An ionizer needs an electrode at about -100 V that pulls ions toward a 3 mm earthed aperture on the axis, 5.5 mm below it.

It is clamped between two sets of four ceramic bushes at radius 11 mm, at 0°, 90°, 180° and 270°. The bushes are 5 mm across. The upper ones have spigots 3 mm across and 0.5 mm long that point down and must centre the electrode without carrying the clamping load. M1.6 screws run through them.

Four 2 mm wires rise at radius 10.5 mm. The one at 45° feeds this electrode through a terminal 5.5 mm across that sits on top; those at 135°, 225° and 315° are at other voltages and need 1 mm of clearance. The whole stack enters a port of 34.9 mm bore. Vacuum, 200 °C bake. Quantity 300 a year.

A flat disc is enough, since the bushes set its height and nothing loads it but their clamping. It is laser cut from 0.61 mm 304L sheet, with no tool to pay for, and deburred so that no sharp edge faces the other electrodes.

The thickness is chosen against the bush: a 0.5 mm spigot stays inside 0.61 mm of sheet, so the clamping load goes through the bush's flat shoulder. Four 3.2 mm holes leave the spigots 0.1 mm a side.

The 4 mm middle hole is a little wider than the 3 mm aperture below. The wires of other voltages pass 4.2 mm holes, with 1.1 mm all round. The electrode's own wire has a 2.8 mm hole, small enough to leave a full ring of metal under the 5.5 mm terminal for its weld. At 29 mm across, the disc stays almost 3 mm from the port's wall.

The model, in FreeCAD:

```python
"""Focus plate."""

import FreeCAD as App
import Part
from FreeCAD import Vector
from math import cos, radians, sin

RING_LEAD_HOLE = 2.8
ROD_ANGLES = (0, 90, 180, 270)
LEAD_R = 10.5
LEAD_HOLE = 4.2
FOCUS_ANGLE, ANODE_ANGLE, FILAMENT_ANGLES = 45, 225, (135, 315)
LEAD_ANGLES = (FOCUS_ANGLE, ANODE_ANGLE, *FILAMENT_ANGLES)
PLATE_D = 29
PLATE_T = 0.61
FOCUS_APERTURE = 4
STACK_R = 11
STACK_ANGLES, CARRIER_ANGLES = ROD_ANGLES[::2], ROD_ANGLES[1::2]
BUSH_HOLE = 3.2


def polar(r, angle):
    return r * cos(radians(angle)), r * sin(radians(angle))


STACK_SPOTS = [polar(STACK_R, a) for a in STACK_ANGLES + CARRIER_ANGLES]


def holes(piece, places, d):
    """Holes through the piece, down the z of each place."""
    box = piece.BoundBox
    return piece.cut([
        Part.makeCylinder(d / 2, box.ZLength + 2, Vector(x, y, box.ZMin - 1))
        for x, y in places
    ])


def tube(d, bore, length):
    return holes(Part.makeCylinder(d / 2, length), [(0, 0)], bore)


aperture = FOCUS_APERTURE
own_angle = FOCUS_ANGLE

plate = tube(PLATE_D, aperture, PLATE_T)
plate = holes(plate, STACK_SPOTS, BUSH_HOLE)
plate = holes(plate, [polar(LEAD_R, own_angle)], RING_LEAD_HOLE)
plate = holes(plate, [polar(LEAD_R, a) for a in LEAD_ANGLES if a != own_angle], LEAD_HOLE)

result = plate
Part.show(result)
```
